This part carries a 5 kg control transformer on a cabinet's mounting plate. Datum: the centre of the mounting face, x across, y deep, z up.

- Four M5 screws at x ±45, y ±43, driven from above. The plates' holes vary a little, so allow some adjustment in y.
- The laminated steel core stands on it, centred. The core's flat underside is 113 mm wide (x) and 53 mm deep (y); above that it widens to 120 mm through 3.5 mm chamfers.
- The core is welded on along its two short ends, at x about ±56. The seams must not touch the mounting plate.
- Shocks of 5 g: 250 N in any direction, 55 mm above the mounting face.
- It must conduct earth current from the core. After welding, the whole transformer is impregnated with varnish; only the earth tab on top of the core and the leads' ends are masked.
- Stay within 135 x 135 mm.
- 20,000 a year, at low cost.

The core needs a raised seat and the screws need flat feet, so one strip of 1.52 mm DC01 steel does both. It is slotted, notched and stepped in a progressive die.

The middle rises to 5 mm in two 45° steps. It is flat for about 57 mm in depth, so the 53 mm core sits clear of the bends, and the end seams hang above the mounting plate. It is 112 mm wide, just inside the core's flat underside, which leaves a corner for each weld. The feet widen to 120 mm.

The slots are 5.8 x 12 mm, long in y for adjustment. They start 3.3 mm from the bend, about two thicknesses, so bending does not distort them.

Of the level shocks, a diagonal one is the worst: it puts 250 x 55 x 0.71 x (1/86 + 1/90) / 2 = 111 N on one screw, 16.5 mm from the core's edge. If 40 mm of width bends, that gives 119 MPa. Tilted upwards, the same shock gives up to about 136 MPa, just below the steel's 140 MPa minimum yield. The margin is small, so a shock test must confirm it.

The end welds carry earth current from the core into the plate, but the varnish also coats the feet and insulates their undersides from the mounting plate. So a toothed washer goes under each screw head: its teeth cut through the varnish on top of the foot, and the screw takes the current down into the mounting plate. A 10 mm washer bears on about 2 mm of steel at each side of the slot. The four washers must be packed with each transformer, and its fitting instructions must call for them; without them, only a wire on the earth tab earths the core.

CAD program (build123d, mm):

```python
"""Foot plate."""

from math import radians, tan
from build123d import *

FOOT_W, FOOT_D, FOOT_T, FOOT_R = 120, 104, 1.52, 1.5
SADDLE_W, SADDLE_H, SADDLE_Y, STEP_ANGLE = 112, 5, 29.3, 45
WING_Y = 34
FIX_X, FIX_Y, SLOT_W, SLOT_L = 90, 86, 5.8, 12


def both_sides(half):
    """The points of a symmetrical line, from its right half."""
    return [*half, *[(-x, y) for x, y in reversed(half)]]


def formed(points, thickness, radius):
    """The section of a strip that is bent along these points of its middle line."""
    with BuildSketch(mode=Mode.PRIVATE) as section:
        with BuildLine():
            FilletPolyline(*points, radius=radius + thickness / 2)
        trace(line_width=thickness)
    return section.sketch


def foot_line():
    low, high = FOOT_T / 2, SADDLE_H - FOOT_T / 2
    return both_sides([(FOOT_D / 2, low), (SADDLE_Y + (high - low) / tan(radians(STEP_ANGLE)), low), (SADDLE_Y, high)])


with BuildPart() as foot:
    with BuildSketch(Plane.YZ):
        add(formed(foot_line(), FOOT_T, FOOT_R))
    extrude(amount=FOOT_W / 2, both=True)
    with BuildSketch() as plan:
        Rectangle(SADDLE_W, FOOT_D)
        with GridLocations(0, FOOT_D / 2 + WING_Y, 1, 2):
            Rectangle(FOOT_W, FOOT_D / 2 - WING_Y)
        fillet(plan.vertices(), FOOT_R)
        with GridLocations(FIX_X, FIX_Y, 2, 2):
            SlotOverall(SLOT_L, SLOT_W, rotation=90, mode=Mode.SUBTRACT)  # toothed washers cut through the varnish here, to earth the core
    extrude(amount=SADDLE_H, mode=Mode.INTERSECT)

result = foot.part
```
